- Joins a thin ABS cover to a square metal post inside a robot, so that no fastener shows on the cover's face.
- Datum: the robot's axis and the post's centreline.
- Post: flat face 25 mm wide, 240 mm from the axis, with an M4 thread on its centreline.
- Cover: inner radius 250 mm, starting 9.6 or 14 mm from the centreline. Covers lie to the left of some posts and to the right of others.
- A removable trim piece over the screw, also of 250 mm inner radius, needs a rest for its edge. The screw head, 7 mm wide, may reach radius 247 mm.
- At each level, the lug for one side stands 25 mm above the lug for the other.
- Load: 25 N outward on the cover.
- 4,200 a year.

At 4,200 a year one small mould pays, provided a single shape serves every place. The profile is therefore constant over its 22 mm height, but for the draft at its ends: turned over, the same lug works on the other side of the post. The 25 mm pitch leaves 3 mm between neighbours.

It is ABS, like the cover, so adhesive joins them well. A 3 mm tongue lies on the post; the M4 head on it ends at radius 247 mm. A web steps out to a curved pad at radius 249.95 mm, which leaves 0.05 mm for adhesive and reaches 42 mm from the centreline. The pad begins at 5.5 mm, before the cover does, and that strip is the trim's rest.

The weakest section is the tongue at its screw hole, 17 mm wide and 3 mm thick: 25 N × 28 mm over about 25.5 mm³ gives 27 MPa, against roughly 40 MPa at yield. The mould opens along the screw hole, and the web's faces lean 1 mm in 7 to leave it. The lug's two end faces, up to 10 mm deep that way, and the outer edges of tongue and pad would drag without draft, so they lean 1°, narrowing toward the cover; that takes less than 0.2 mm off each end, and with both ends alike the lug can still be turned over. The 5 mm hole allows adjustment.

The part in CadQuery (millimetres):

```python
"""Lug."""

import math
import cadquery as cq

SKIN_R = 253
WALL = 3
BOND = 0.05
INNER_R = SKIN_R - WALL
LUG_H = 22
LUG_REACH = 42
LUG_LEDGE = 5.5
BAR_FACE = 240
DRAFT = 1
LEAN = math.tan(math.radians(DRAFT))  # for each mm along the screw hole, the way that the mould opens
CLEAR = {3: 3.4, 4: 4.5, 5: 5.5, 6: 6.6, 8: 9, 12: 13}


def lug_outline():
    """Outer and inner line of a lug, from its tongue on the pillar to its pad on the cover."""
    on = lambda r, y: (math.sqrt(r * r - y * y), y)
    outer = [(BAR_FACE + WALL, WALL * LEAN - 8), (BAR_FACE + WALL, LUG_LEDGE - 1), *[on(INNER_R - BOND, y) for y in (LUG_LEDGE, 24, LUG_REACH - WALL * LEAN)]]
    inner = [(BAR_FACE, -8), (BAR_FACE, LUG_LEDGE + 1.4), *[on(INNER_R - WALL, y) for y in (LUG_LEDGE + 2.4, 24, LUG_REACH)]]
    return outer, inner


def make_lug():
    outer, inner = lug_outline()
    body = (
        cq.Workplane("XY")
        .moveTo(*outer[0])
        .lineTo(*outer[1])
        .lineTo(*outer[2])
        .threePointArc(outer[3], outer[4])
        .lineTo(*inner[4])
        .threePointArc(inner[3], inner[2])
        .lineTo(*inner[1])
        .lineTo(*inner[0])
        .close()
        .extrude(LUG_H / 2, both=True)
    )
    at_post, at_cover = LUG_H / 2, LUG_H / 2 - (INNER_R - BAR_FACE) * LEAN
    ends = (  # both ends narrow toward the cover
        cq.Workplane("XZ")
        .workplane(offset=LUG_REACH)
        .polyline([(BAR_FACE, -at_post), (INNER_R, -at_cover), (INNER_R, at_cover), (BAR_FACE, at_post)])
        .close()
        .extrude(-SKIN_R)
    )
    screw_hole = cq.Workplane("YZ", origin=(BAR_FACE, 0, 0)).circle(CLEAR[4] / 2 + 0.25).extrude(WALL)
    return body.intersect(ends).cut(screw_hole)


result = make_lug()
```
